Design the tray that forms the base of a circuit breaker's racking truck. It joins the wheels to the breaker's frame. Datum: the truck's middle (x), the breaker's front face (y), the wheels' lowest line (z).

- Wheels: four M12 axles at y 53 and 381, z 22, their shoulders bearing at x ±300.
- Frame: stands at z 48 on M10 screws at x ±268, y 85 and 292. They go in from below; their heads are 16 mm.
- Earthing bar: 40 mm wide, centred on x 140. Its ends lie on the tray's floor, and the frame's fault current reaches it through the tray; between y 70 and 366 it dips to z 2. Nothing else may hang below the rail tops at z 4.
- Interlock slide, 24 × 5 mm: passes through the right side at y 337, z 25.5.
- Small fittings: cables tied to the floor at x −140, y 85, 175 and 265; a 4 mm pin in the floor at x 266, y 316 for the slide's return spring; two M6 screws in the right side at y 111 and 290, z 24; two spare 4.5 mm holes in the left side at y 124 and 156, z 22.
- Length available: y 30 to 415.

The breaker weighs up to 160 kg. Cranked against a barred truck, the racking nut pushes with 5.3 kN along y, at z 26.5. Two 5 mm ribs, 38 mm high beside the nut, are welded to the wall that holds it and to the tray's floor. Volume: 2,000 a year.

One sheet can do all three jobs: floor, wheel carriers and seat for the frame. I laser-cut it from 3 mm S235 and bend it four times into a tray 600 mm wide, with upright sides and lips turned inward. The sides take the axles in 12.2 mm holes, and the 44 mm lips carry the frame at z 48.

The lips hide the frame's screws from above. Below each 11 mm screw hole, the floor therefore has a 20 mm hole that passes the 16 mm head and its key.

The floor's underside lies at z 4, level with the rails. A window of 44 × 300 mm lets the earthing bar dip through it with 2 mm to spare all round. An opening of 26 × 7 mm in the right side passes the slide with 1 mm of play.

The cables are tied to three 20 × 20 mm mounts, glued on the floor after powder-coating. Ties run through slots in the floor would hang about 1 mm below the limit at z 4.

Beside the window the racking thrust gives only 5,300 / (556 × 3) = 3 MPa of direct stress. But it acts 21 mm above the middle of the floor, and 5,300 × 21 = 111,000 N mm would bend the bare floor with 111,000 / (556 × 3² / 6) = 133 MPa, even if the whole width shared it. At the nut the two ribs take this bending, with 111,000 / (2 × 5 × 38² / 6) = 46 MPa, so the tray must not be cranked without them. Cut edges are brushed before bending, and the tray is powder-coated with its weldment. The seats under the earthing bar's two ends and round the frame's four screws are masked and stay bare, because the fault current passes through them.

The model, in CadQuery:

```python
"""Truck pan."""

import cadquery as cq

SIDES = (-1, 1)

BASE_Z = 48
PAN_HOLE_D = 20
TRUCK_BOLT_X, TRUCK_BOLT_YS = 268, (85, 292)
TRUCK_T, RAIL_Z, PAN_X, PAN_REAR = 3, 4, 300, 410
PAN_FLOOR = RAIL_Z + TRUCK_T
BEAM_Y = 30
WHEEL_YS = (53, 381)
WHEEL_Z = 22
EARTH_SLIDE_Y = 337
EARTH_SLIDE_W = 24
EARTH_EAR = (228, 316)
EARTH_BAR_X = 140
EARTH_BAR_YS = (40, 396)
EARTH_BAR_W = 40
EARTH_BAR_FOOT = 30
PAN_SCREWS, PAN_SPARE_HOLES = [(111, 24), (290, 24)], [(124, WHEEL_Z), (156, WHEEL_Z)]  # in the right wall, in the left wall
ANCHOR_D = 4
PLATE_T = 5
RETURN_SPAN = 38
STUD_L = 16

lip = TRUCK_BOLT_X - 12
length = PAN_REAR - BEAM_Y
low_centred = (True, False, False)

floor = cq.Workplane("XY", origin=(0, 0, RAIL_Z))
lips = cq.Workplane("XY", origin=(0, 0, BASE_Z - TRUCK_T))
left_wall = cq.Workplane("YZ", origin=(-PAN_X, 0, 0))
right_wall = cq.Workplane("YZ", origin=(PAN_X - TRUCK_T, 0, 0))

# the bent sheet: floor, two walls and two lips
cavity = (
    cq.Workplane("XY", origin=(0, BEAM_Y, PAN_FLOOR))
    .box(2 * (PAN_X - TRUCK_T), length, BASE_Z - TRUCK_T - PAN_FLOOR, centered=low_centred)
    .edges("|Y")
    .fillet(TRUCK_T)
)
mouth = cq.Workplane("XY", origin=(0, BEAM_Y, BASE_Z - 2 * TRUCK_T)).box(
    2 * lip, length, 2 * TRUCK_T, centered=low_centred
)
pan = (
    cq.Workplane("XY", origin=(0, BEAM_Y, RAIL_Z))
    .box(2 * PAN_X, length, BASE_Z - RAIL_Z, centered=low_centred)
    .edges("|Y")
    .fillet(2 * TRUCK_T)
    .cut(cavity)
    .cut(mouth)
)

# rear top corners
pan = pan.cut(
    left_wall.polyline([(390, BASE_Z), (390, BASE_Z - 7), (397, BASE_Z - 7), (PAN_REAR, 33), (PAN_REAR, BASE_Z)])
    .close()
    .extrude(2 * PAN_X)
)

# wheel axles and truck bolts
truck_bolts = [(s * TRUCK_BOLT_X, y) for s in SIDES for y in TRUCK_BOLT_YS]
pan = (
    pan.cut(left_wall.pushPoints([(y, WHEEL_Z) for y in WHEEL_YS]).circle(12.2 / 2).extrude(2 * PAN_X))
    .cut(lips.pushPoints(truck_bolts).circle(11 / 2).extrude(TRUCK_T))
    .cut(floor.pushPoints(truck_bolts).circle(PAN_HOLE_D / 2).extrude(TRUCK_T))
)

# openings in the walls
earth_slide = (
    right_wall.center(EARTH_SLIDE_Y, PAN_FLOOR + STUD_L + PLATE_T / 2)
    .rect(EARTH_SLIDE_W + 2, PLATE_T + 2)
    .extrude(TRUCK_T)
    .edges("|X")
    .fillet(1)
)
pan = (
    pan.cut(right_wall.pushPoints(PAN_SCREWS).circle(6.6 / 2).extrude(TRUCK_T))
    .cut(earth_slide)
    .cut(left_wall.pushPoints(PAN_SPARE_HOLES).circle(4.5 / 2).extrude(TRUCK_T))
)

# the earth bar's window, and the spring pin's hole; the cables' tie mounts are glued on, so no tie hangs under the floor
window = (
    floor.center(EARTH_BAR_X, sum(EARTH_BAR_YS) / 2)
    .rect(EARTH_BAR_W + 4, EARTH_BAR_YS[1] - EARTH_BAR_YS[0] - 2 * EARTH_BAR_FOOT + 4)
    .extrude(TRUCK_T)
    .edges("|Z")
    .fillet(2)
)
anchor = floor.center(EARTH_EAR[0] + RETURN_SPAN, EARTH_EAR[1]).circle(ANCHOR_D / 2).extrude(TRUCK_T)
pan = pan.cut(window).cut(anchor)

result = pan
```
